Each of two lift arms, cut from 12 mm steel plate, is pushed by a hydraulic cylinder through a 20 mm pin, and this part gives the pin's bush a proper seat in the arm. The bush is a thin PTFE-lined sleeve, 23 mm outside and 20 mm long, pressed in; it may carry 140 MPa. The cylinder's fork straddles the joint with a gap of 21 mm, whose bottom lies 50 mm from the pin's axis. The full push is 22.6 kN, swinging through 34 degrees in mud and rain without grease. Make 200 a year.

The 12 mm arm is too thin to hold a 20 mm bush along its whole length, so a ring is let into it. I make the ring 20 mm long, the same as the bush. That leaves 0.5 mm on each side in the fork, and the bush sees 22.6 kN / (20 × 20 mm²) = 57 MPa of its 140.

The outside is 36 mm. This leaves a wall of 6.5 mm round the bush, stout enough to weld to, though not to keep the bore true, and still far from the fork's bottom. Across that wall the full push gives 22.6 kN / (2 × 6.5 × 20 mm²) = 87 MPa.

It is turned from S355, which welds well to the arm. The bore is reamed to its press fit, 23 H7, only after welding, because the weld draws it. Turned to 22.98 mm, it would leave the reamer only 0.02 to 0.04 mm, too little to make it round again, so I turn it to 22.5 mm before the ring is welded in, which leaves 0.5 mm. Small chamfers lead the bush in; at the bore they are turned 0.75 mm wide, of which the reamer leaves 0.5 mm.

CAD program (FreeCAD, mm):

```python
"""Lever boss."""

import FreeCAD as App
import Part
from FreeCAD import Vector

# As turned: the bore is reamed to 23 H7 once the ring is welded into the arm.
LEVER_BOSS = [(22.5, -10, 0.75), (36, -10, 0.5), (36, 10, 0.5), (22.5, 10, 0.75)]


def chamfered(profile):
    """A turned profile as plain corners in the XZ plane."""
    points = []
    for k, (d, z, edge) in enumerate(profile):
        here = Vector(d / 2, 0, z)
        for j in (k - 1, (k + 1) % len(profile)):
            towards = Vector(profile[j][0] / 2, 0, profile[j][1]) - here
            points.append(here + towards.normalize() * edge)
    return points


def turned(profile):
    points = chamfered(profile)
    face = Part.Face(Part.makePolygon(points + points[:1]))
    return face.revolve(Vector(0, 0, 0), Vector(0, 0, 1), 360)


result = turned(LEVER_BOSS)
Part.show(result)
```
